When a grease pump stands still, air must escape from its pressure side into the tank; when grease flows, the same path must shut and hold 4.0 MPa. This body houses the 5 mm ball that does so, lifted 1 mm off its seat by a spring 3.2 mm in outside diameter and 7.3 mm long at rest, which pushes with 0.15 N. It seals on a port face with a 10 x 13.5 x 1 mm copper ring; below that face the port has an M10 x 1 thread 9 mm deep, a 9 mm bore to 11 mm, and a 7 mm pressure passage crossing with its axis at 12.5 mm. Yearly need: 8,000, all working in grease.

Three bores on one axis do the work, so the body is turned from 14 mm hexagon brass, whose flats just cover the copper ring.

From the inner end, a 5.5 mm bore guides the ball with 0.25 mm all round; the narrow gap lets flowing grease drag it along. The ball closes on a 3.5 mm seat, where 4.0 MPa presses it home with 38 N. Behind the seat the same 3.5 mm bore holds the spring, and a 2 mm outlet leaves a shoulder for it to stand on.

The thread stops 7.5 mm from the hexagon. Beyond it a plain 8.6 mm nose enters the port's 9 mm bore and reaches the pressure passage. A cross hole through the nose takes a 1.5 mm spring pin, which keeps ball and spring in and sets the 1 mm lift.

The flow that shuts the ball is to be tested.

CAD program (OpenSCAD, mm):

```openscad
// Air valve body. A light spring keeps the ball off its seat, so that air leaves the pump; flowing grease shuts it.
// z = 0 is the hexagon's sealing face, which the copper ring holds 1 mm outside the port face; the stud points down into the port.

$fn = 96;
eps = 0.01;

M10_FINE = [10, 1];
SEAT_D = 3.5;
AIR_AF = 14;
AIR_L = 6.5;
AIR_STUD = 11;
AIR_THREAD_L = 7.5;
AIR_BORE = 5.5;
AIR_DEPTH = 7.5;
AIR_POCKET_Z = 3.5;
AIR_OUTLET = 2;
AIR_PIN_D = 1.5;
BALL_D = 5;
BALL_LIFT = 1;
UNDERCUT_W = 1.6;
POINT = 1 / tan(70);
AIR_BALL = AIR_DEPTH - AIR_STUD + (AIR_BORE - SEAT_D) / 2 * POINT - perched(BALL_D, SEAT_D) - BALL_LIFT;
AIR_PIN_Z = AIR_BALL - (BALL_D + AIR_PIN_D) / 2;

// Height of a ball's centre over the rim of a hole.
function perched(ball, hole) = sqrt(ball^2 - hole^2) / 2;

function undercut(thread) = thread[0] - 1.4 * thread[1];

// A solid of revolution about z, from [radius, z] points.
module turned(profile) {
    rotate_extrude()
        polygon(profile);
}

module drilled(d, depth, point = POINT) {
    turned([[0, eps], [d / 2, eps], [d / 2, -depth], [0, -depth - point * d / 2]]);
}

module hexagon(across, z, height) {
    translate([0, 0, z])
        linear_extrude(height)
            circle(r = across / 2 / cos(30), $fn = 6);
}

// A hexagon with a threaded stud, which may go on as a plain nose.
module valve_blank(across, length, thread, thread_l, stud) {
    r = thread[0] / 2;
    root = undercut(thread) / 2;
    corner = across / 2 + 1.2;
    nose = stud > thread_l ? [[root, -stud]] : [];

    intersection() {
        hexagon(across, -stud, stud + length);
        turned(concat([[0, -stud]], nose, [
            [root, -thread_l],
            [r, r - root - thread_l],
            [r, -UNDERCUT_W],
            [root, -UNDERCUT_W],
            [root, 0],
            [corner, 0],
            [corner, length - 1.2],
            [corner - 1.2, length],
            [0, length]
        ]));
    }
}

difference() {
    valve_blank(AIR_AF, AIR_L, M10_FINE, AIR_THREAD_L, AIR_STUD);

    translate([0, 0, -AIR_STUD]) {
        rotate([180, 0, 0]) {
            drilled(AIR_BORE, AIR_DEPTH);
            drilled(AIR_OUTLET, AIR_STUD + AIR_L + eps);
        }
        translate([0, 0, -eps])
            cylinder(d = SEAT_D, h = AIR_STUD + AIR_POCKET_Z + eps);
    }

    translate([0, 0, AIR_PIN_Z])
        rotate([90, 0, 0])
            cylinder(d = AIR_PIN_D, h = AIR_AF, center = true);
}
```
